Inside a hollow robot joint, this shaft carries the motor's magnets and drives a strain wave gear, while a Ø30 cable tube turns separately through its middle. From the front bearing's shoulder, positive toward the output, it carries a 50 × 7 mm bearing at 0, the gear's wave generator at +32 (bore Ø35, four M4 on Ø43), a Ø35 seal lip near +48, a Ø52 magnet ring from −6.5 to −35.5, a 45 × 6 mm bearing from −41.5 to −47.5, a brake disc at −53 with 42 mm across its flats, and a Ø35 encoder ring from −75.8 to −79.8. It turns at up to 3025 rpm with about 5 N m in closed surroundings, greased round the gear but dry round the motor and the brake; the gear tolerates only 0.03 mm of eccentricity in all, and 1200 shafts are needed a year.

Everything on this shaft must run true, so it is one piece of 42CrMo4, turned and then ground on its bearing seats and nose, to 0.01 mm of run-out. The steel also takes hardening under the seal lip.

The diameters step down both ways from one collar of about Ø55. The front bearing goes on from the nose, and the magnet ring and rear bearing from the other end. Low shoulders touch only the bearings' inner rings.

The bore is Ø31.5, which leaves 0.75 mm round the cable tube. That makes the Ø35 nose and the encoder's seat only 1.75 mm thick, but neither carries the drive torque. The wave generator is screwed to the shoulder behind the nose, where the wall is 9 mm: 5 / (4 × 0.0215) = 58 N per screw. The nose centres it and carries the seal lip.

Two milled flats drive the brake disc and let it slide.

CAD program (build123d, mm):

```python
"""Rotor shaft 32. z = 0 is the module's seat in its casting, so the front bearing's shoulder, the brief's datum, lies at z = 6."""

from dataclasses import dataclass
from math import cos, radians, sin, tan
from build123d import *

BOARD_T = 1.6
READER_CHIP = 1.7
READ_GAP = 0.5
RING_T = 4
RING_GAP = 0.5
REAR_TOP = 18.5
PAD_T = 2.5
TRACK_Z = BOARD_T + READER_CHIP + READ_GAP
FLOOR_Z = TRACK_Z + 2 * (RING_T + RING_GAP)
POWER_Z = REAR_TOP + PAD_T
PLUG_H = 2.2


@dataclass(frozen=True)
class Rear:
    """What lies behind the brake, in two sizes. A socket is (radius of its mouth, length of its plug, height of its wires)."""

    name: str
    motor_ring_r: float
    output_ring_r: float
    reader_bore: float
    reader_pcd: float
    cover_r: float
    cover_pcd: float
    board_r: float
    post: float  # between the two boards
    core_d: float  # of the supply's three cores
    grip_r: float  # seat of the cable grip, through which the harness's plugs are threaded
    tube_socket: tuple
    tube_side: float  # each supply socket stands so far beside its radius
    rim_socket: tuple
    rim_side: float
    motor_socket: tuple
    motor_depth: float  # of its plug in it
    lead_r: float  # where the brake's and the reader's leads pass the boards
    lead_side: float
    motor_pegs: tuple  # holes for a socket's pegs: how far behind its mouth, how far to each side, diameter
    supply_pegs: tuple = ()  # the tube's socket has one, in its middle, and the rim's has two
    standing_sockets: tuple = ()  # of the standing rail, where it has its own: mouth and side at the tube, and at the rim
    empty_pole: float = 0  # width of the pole that has no core, at one end of the rim's socket

    @property
    def core_side(self):
        return self.rim_side + self.empty_pole / 2

    @property
    def slot_r(self):
        return self.output_ring_r - 3

    @property
    def control_z(self):
        return POWER_Z + BOARD_T + self.post

    @property
    def bus_z(self):
        return self.control_z + BOARD_T + PLUG_H


LARGE = Rear("Large", motor_ring_r=23, output_ring_r=30, reader_bore=36, reader_pcd=52, cover_r=39.75, cover_pcd=71, board_r=43, post=20, core_d=2.4, grip_r=9,
             tube_socket=(23.5, 12, 4.1), tube_side=1.5, rim_socket=(31, 12, 4.1), rim_side=3, motor_socket=(34, 13, 6.5), motor_depth=12,
             lead_r=43.5, lead_side=11, motor_pegs=(8.65, 5.7, 3), standing_sockets=((26, -10.5), (31, 15)))
PITCH = {2.5: 0.45, 3: 0.5, 4: 0.7, 5: 0.8, 6: 1}
TAP_DRILL = {2.5: 2.05, 3: 2.5, 4: 3.3, 5: 4.2, 6: 5}
BEARING_PRESS = 0.01  # middle of k5


@dataclass(frozen=True)
class Drive:
    """Sizes of one drive module. z = 0 is its seat in the casting, and +z points to its output."""

    size: int
    back: Rear
    ratio: int
    rated: int  # N m, lasting
    peak: int
    tilt: int  # N m on the crossed roller bearing
    # hat-type strain wave gear, with the outside and bolt circles of the SHF and SHG series
    od: float
    pcd: float
    screw: tuple  # thread, length
    hat_d: float
    hat_rim: float
    roller_w: float
    spline_d: float
    spline_w: float
    spline_pcd: float
    spline_screw: tuple
    register: float
    wave_pcd: float
    wave_screw: tuple
    # output flange and the link on it
    out_t: float
    out_rim: float
    hub_d: float
    pilot_d: float
    link_pcd: float
    link_count: int
    link_screw: tuple
    web: float
    tube: tuple  # outside, bore
    steady: tuple  # bearing at the tube's rear end
    # rotor shaft
    bore: float
    nose: float
    seal_d: float
    front: tuple  # bearing: name, bore, outside, width
    rear: tuple
    # frameless motor and its carrier
    stator_d: float
    stack: float
    gap_d: float
    rotor_bore: float
    coil: float
    torque: float  # N m, lasting
    kt: float  # N m for each A rms
    rpm: int
    carrier_d: float
    flange_t: float
    plate_t: float
    keeper: tuple
    # brake
    brake_d: float
    brake_t: float
    brake_pcd: float
    brake_torque: float
    lead_d: float  # sets the way for the motor's six cores, whose hole is 1.5 wider
    motor_core_d: float
    throat: float  # length of the carrier's fit in the casting
    gear_grams: tuple  # flexspline, outer ring, inner ring, circular spline, wave generator
    motor_grams: tuple  # stack, windings, magnet ring
    brake_grams: tuple

    def __post_init__(self):
        z = self.__dict__
        z["z_gear"] = self.flange_t + self.plate_t
        z["z_ring"] = self.z_gear + self.hat_rim + self.roller_w
        z["z_spline"] = self.z_ring + 0.5 + self.spline_w
        z["z_out"] = self.z_spline + self.out_t
        z["z_wave"] = self.z_ring - 2
        z["z_stack"] = self.flange_t - 2.5 - self.coil - self.stack
        z["z_floor"] = self.z_stack - self.coil - 2
        z["z_back"] = self.z_floor - self.rear[3] - SHIM_ROOM - 1.5
        z["z_brake"] = self.z_back - self.brake_t
        z["z_tube"] = self.z_brake - FLOOR_Z - self.steady[3]
        z["stator_seat_r"] = self.stator_d / 2 + 0.025
        z["hat_bore_r"] = self.spline_d / 2 - 2.5
        z["room_r"] = self.stator_d / 2 - STATOR_RIM
        z["lead_r"] = self.room_r - self.lead_d / 2 - 1
        z["flats"] = self.rear[1] - 3
        z["oring_d"] = self.spline_d - 2
        z["engaged"] = self.screw[1] - self.z_ring
        z["room"] = self.od / 2 + (0.5 if self.back is LARGE else 0.3)  # in the housing, round the gear
        z["pin_r"] = (self.carrier_d + self.od) / 4
        z["brake_pilot_r"] = self.rear[2] / 2 + 2
        z["rated_amps"], z["peak_amps"] = (round(t / (self.ratio * GEAR_EFFICIENCY * self.kt), 1) for t in (self.rated, self.peak))


GEAR_EFFICIENCY = 0.75
STATOR_RIM = 1.8
SPIGOT = 1.2
SEAL_W = 4
WAVE_WEB = 4
SHIM_ROOM = 1
B6706 = ("6706", 30, 37, 4)
B6709, B6810 = ("6709", 45, 55, 6), ("6810", 50, 65, 7)
D32 = Drive(  # J1 and J2
    size=32, back=LARGE, ratio=121, rated=281, peak=459, tilt=580,
    od=142, pcd=132, screw=(5, 50), hat_d=81, hat_rim=4, roller_w=24, spline_d=110, spline_w=13.5, spline_pcd=100,
    spline_screw=(5, 25), register=90, wave_pcd=43, wave_screw=(4, 10),
    out_t=14, out_rim=5.5, hub_d=90, pilot_d=56, link_pcd=76, link_count=12, link_screw=(6, 20), web=10, tube=(30, 26), steady=B6706,
    bore=31.5, nose=35, seal_d=42, front=B6810, rear=B6709,
    stator_d=100, stack=25, gap_d=72, rotor_bore=52, coil=6, torque=3.8, kt=0.16, rpm=3200,
    carrier_d=112, flange_t=6, plate_t=6, keeper=(3, 20),
    brake_d=96, brake_t=22, brake_pcd=82, brake_torque=4, lead_d=6.5, motor_core_d=2.4, throat=14,
    gear_grams=(295, 1100, 780, 410, 280), motor_grams=(520, 380, 390), brake_grams=(770, 30))


def ring(pcd, angles):
    """Points on a bolt circle: at these angles, or so many at even steps from half a step."""
    if isinstance(angles, int):
        angles = [(k + 0.5) * 360 / angles for k in range(angles)]
    return [(pcd / 2 * cos(radians(a)), pcd / 2 * sin(radians(a))) for a in angles]


DOWN = (Align.CENTER, Align.CENTER, Align.MAX)


def outline(points, plane=Plane.XZ):
    """A closed sketch through (u, v) corners; a third number is the corner's radius."""
    with BuildSketch(plane) as sketch:
        Polygon(*[p[:2] for p in points], align=None)
        for u, v, *radius in points:
            if radius:
                fillet(sketch.vertices().sort_by_distance((u, v, 0))[0], radius[0])
    return sketch.sketch


def turned(points, frame=Location()):
    """The solid that (r, z) corners sweep about the z axis of a frame."""
    with BuildPart() as solid:
        revolve(outline(points), Axis.Z)
    return solid.part.solid().moved(frame)


def depths(thread, engaged):
    """Depth of thread and of drilling in a blind hole that takes so much of a screw."""
    return round(engaged + 2 * PITCH[thread], 1), round(engaged + 4.5 * PITCH[thread], 1)


def tapped(thread, engaged, spots, z, frame=Location(), way=-1):
    """Blind tapped holes that start at height z of a frame."""
    tap, drill = depths(thread, engaged)
    r, core = thread / 2, TAP_DRILL[thread] / 2
    hole = turned([(0, z), (r, z), (r, z + way * tap), (core, z + way * tap), (core, z + way * drill), (0, z + way * (drill + core * tan(radians(20))))])
    return [hole.moved(frame * Pos(x, y)) for x, y in spots]


def shoulder_r(bearing):
    """A shaft's shoulder reaches only the inner ring."""
    return round(bearing[1] / 2 + 0.17 * (bearing[2] - bearing[1]), 1)


def shaft_profile(d):
    """From the encoder's end to the nose: ring seat, brake seat, rear bearing, magnet seat, collar, front bearing, nose."""
    bore, nose, front, rear, magnet = d.bore / 2, d.nose / 2, d.front[1] / 2, d.rear[1] / 2, d.rotor_bore / 2 - 0.02
    end, step, tip = d.z_brake - TRACK_Z - RING_T, d.z_brake + 0.5, d.z_spline - SPIGOT + SEAL_W + 0.5
    collar, past, lead = d.z_stack + d.stack + 2, d.z_floor - d.rear[3] - 0.5, d.flange_t + d.front[3] + 0.5
    under, tight = min(shoulder_r(d.rear), magnet), BEARING_PRESS / 2
    relief = [(under, d.z_floor), (under, d.z_floor + 1), (magnet - 0.3, d.z_floor + 1), (magnet, d.z_floor + 1.3)] if magnet - under > 0.5 else [(magnet, d.z_floor)]
    return [(bore, end), (nose - 0.32, end), (nose - 0.02, end + 0.3), (nose - 0.02, step), (rear - 0.5, step), (rear - 0.5, past - 0.5),
            (rear + tight, past), (rear + tight, d.z_floor), *relief, (magnet, collar), (shoulder_r(d.front), collar), (shoulder_r(d.front), d.flange_t),
            (front + tight, d.flange_t), (front + tight, lead), (front - 0.2, lead + 0.5), (front - 0.2, d.z_wave), (nose, d.z_wave), (nose, tip - 0.8), (nose - 0.4, tip), (bore, tip)]


d = D32

with BuildPart() as shaft:
    revolve(outline(shaft_profile(d)), Axis.Z)
    with Locations(*[(0, k * (d.flats / 2 + 5), d.z_back) for k in (-1, 1)]):  # flats that drive the brake disc
        Box(40, 10, d.brake_t + 0.5, align=DOWN, mode=Mode.SUBTRACT)
    add(tapped(d.wave_screw[0], d.wave_screw[1] - WAVE_WEB, ring(d.wave_pcd, 4), d.z_wave), mode=Mode.SUBTRACT)

result = shaft.part
```
